- Holds a loose 9.5 mm steel ball, the front support of a small robot car on tables and hard floors.
- The ball touches the floor. The flat deck above it has its underside 16.5 mm up.
- The deck is cast acrylic sheet, 3 mm thick but up to 0.7 mm off either way, with two 3.2 mm holes 18 mm apart, in line with the ball's centre across the car. Stock push rivets go in from below: heads 6.4 mm across, total grip 5.5 to 6.5 mm.
- The ball must turn in any direction, go in by hand without tools, and stay in when the car is lifted.
- Steps of 1 mm must pass under the holder.
- Load: 2.4 N running, 23 N when someone presses on the standing car.
- Dust and hair will get in.
- 5,000 a year, cheap, with little money for tooling.

Acetal slides well on steel without a bearing and springs back after a snap fit, so a single moulding can do the whole job.

The ball bears on the rim of a hollow post, a ring 4 mm across, which takes the 23 N straight up into the deck. Three separate fingers keep the ball in, with 0.15 mm play around it and gaps for dust to leave.

The fingers' mouth has a radius of 4.44 mm against the ball's 4.75, so each bends 0.31 mm. Over 11.15 mm of length and 2.3 mm of root thickness the strain is 1.5 x 2.3 x 0.31 / 11.15² = 0.9%, which acetal stands. The tips end 1.35 mm above the floor, just enough for the steps.

The flange is 25 x 12 mm, with a round bulge at the rear that carries the third finger. It is 3 mm thick, for a 6 mm grip with a deck of exactly 3 mm. The sheet's 0.7 mm either way makes that 5.3 to 6.7 mm, which misses the rivets' range by 0.2 mm at each end, and no other flange thickness cures both. So the deck's designer is asked to have this deck cut from sheet measured at 2.6 to 3.4 mm. The grip is then 5.6 to 6.4 mm, which leaves 0.1 mm at each end for the flange's own scatter. Windows through the flange let the mould form the lips without side actions. The front fingers are cut back so that the rivets' heads pass.

The model, in FreeCAD:

```python
"""Caster cup. The origin is the ball's centre, 4.75 mm above the floor; x runs across the car, y to its rear and z up."""

import math
import FreeCAD as App
import Part
from FreeCAD import Vector

SIDES = (1, -1)
TYRE_D = 66
AXLE_Z = TYRE_D / 2
BOX_W = 22.5
PLATE = 3  # cast sheet, which may be 0.7 off; the deck that carries this cup must be cut from sheet measured at 2.6 to 3.4
BOX_PLAY = 0.25  # between the car's gearbox and its upper deck, which lies above the one that carries this cup
DECK_Z = AXLE_Z + BOX_W / 2 + BOX_PLAY
DECK_GAP = 25
LOWER_TOP = DECK_Z - DECK_GAP
LOWER_Z = LOWER_TOP - PLATE
CASTER_Y = -108
BALL_D = 9.5
BALL_PLAY = 0.15
RIVET_X = 9
RIVET_AT = [(s * RIVET_X, CASTER_Y) for s in SIDES]
RIVET_HOLE, RIVET_HEAD = 3.2, 6.4  # R3 push rivet
HEAD_PLAY = 0.1
FLANGE_L, FLANGE_W, FLANGE_T = 25, 12, 3
CUP_R, CUP_TIP_R = 7.3, 6.4
FINGERS, FINGER_ANGLE = 3, 46
FINGER_TIP = -3.4
FINGER_MOUTH, LIP_LAND = 4.44, -2.4
POST_R, POST_BORE, SEAT_RING = 2.8, 1.4, 2  # the hollow post that the ball bears on


def polar(r, degrees):
    return r * math.cos(math.radians(degrees)), r * math.sin(math.radians(degrees))


def profile(points):
    """A section in r and z, to be turned about z."""
    corners = [Vector(r, 0, z) for r, z in points]
    return Part.Face(Part.makePolygon(corners + corners[:1]))


CUP_TOP = LOWER_Z - BALL_D / 2
CUP_NECK = CUP_TOP - FLANGE_T
POCKET_R = BALL_D / 2 + BALL_PLAY
WINDOW_R = POST_R + 0.9
SEAT_Z = math.sqrt((BALL_D / 2) ** 2 - SEAT_RING ** 2)
POST_BORE_END = SEAT_Z + 0.4
FINGER_AT = [90 + 360 * k / FINGERS for k in range(FINGERS)]


def finger_sector(at, angle):
    """A triangle at the neck, from the axis to well outside the cup."""
    apex = Vector(0, 0, CUP_NECK)
    a = Vector(*polar(3 * CUP_R, at - angle / 2), CUP_NECK)
    b = Vector(*polar(3 * CUP_R, at + angle / 2), CUP_NECK)
    return Part.Face(Part.makePolygon([apex, a, b, apex]))


reach = CUP_NECK - FINGER_TIP
ring = profile([(CUP_R, CUP_NECK), (CUP_R - 0.4, 0), (CUP_TIP_R, FINGER_TIP), (FINGER_MOUTH + 0.6, FINGER_TIP), (FINGER_MOUTH, LIP_LAND - 0.3), (FINGER_MOUTH, LIP_LAND),
                (POCKET_R, -0.9), (POCKET_R + 0.1, CUP_NECK)]).revolve(Vector(0, 0, 0), Vector(0, 0, 1), 360)
for x, y in RIVET_AT:  # the rivets' heads pass up beside the front fingers
    ring = ring.cut(Part.makeCone(RIVET_HEAD / 2 + 2 * HEAD_PLAY, RIVET_HEAD / 2 + HEAD_PLAY, reach, Vector(x, 0, FINGER_TIP)))

# moving the sector outwards on its way down gives both sides of a finger 0.6 degrees of draft
shift = reach * math.tan(math.radians(0.6)) / math.sin(math.radians(FINGER_ANGLE / 2))
fingers = [ring.common(finger_sector(at, FINGER_ANGLE).extrude(Vector(*polar(shift, at), -reach))) for at in FINGER_AT]

cup = Part.makeBox(FLANGE_L, FLANGE_W, FLANGE_T, Vector(-FLANGE_L / 2, -FLANGE_W / 2, CUP_NECK))
cup = cup.makeFillet(1.5, [e for e in cup.Edges if e.BoundBox.ZLength > FLANGE_T / 2])
cup = cup.fuse(Part.makeCylinder(CUP_R - 0.5, FLANGE_T, Vector(0, 1, CUP_NECK))).removeSplitter()  # carries the rear finger
for x, y in RIVET_AT:
    cup = cup.cut(Part.makeCylinder(RIVET_HOLE / 2, FLANGE_T, Vector(x, 0, CUP_NECK)))

window_ring = Part.makeCylinder(POCKET_R + 0.1, FLANGE_T, Vector(0, 0, CUP_NECK)).cut(
    Part.makeCylinder(WINDOW_R, FLANGE_T, Vector(0, 0, CUP_NECK)))
for at in FINGER_AT:  # the lips are moulded through these windows
    cup = cup.cut(window_ring.common(finger_sector(at, FINGER_ANGLE + 4).extrude(Vector(0, 0, FLANGE_T))))

post = Part.makeCone(POST_R - 0.1, POST_R, CUP_NECK - SEAT_Z, Vector(0, 0, SEAT_Z))
cup = cup.multiFuse(fingers + [post]).removeSplitter()
cup = cup.cut(Part.makeCone(SEAT_RING, POST_BORE, POST_BORE_END - SEAT_Z, Vector(0, 0, SEAT_Z)))
cup = cup.cut(Part.makeCone(POST_BORE, POST_BORE + 0.1, CUP_TOP - POST_BORE_END, Vector(0, 0, POST_BORE_END)))

result = cup
Part.show(result)
```
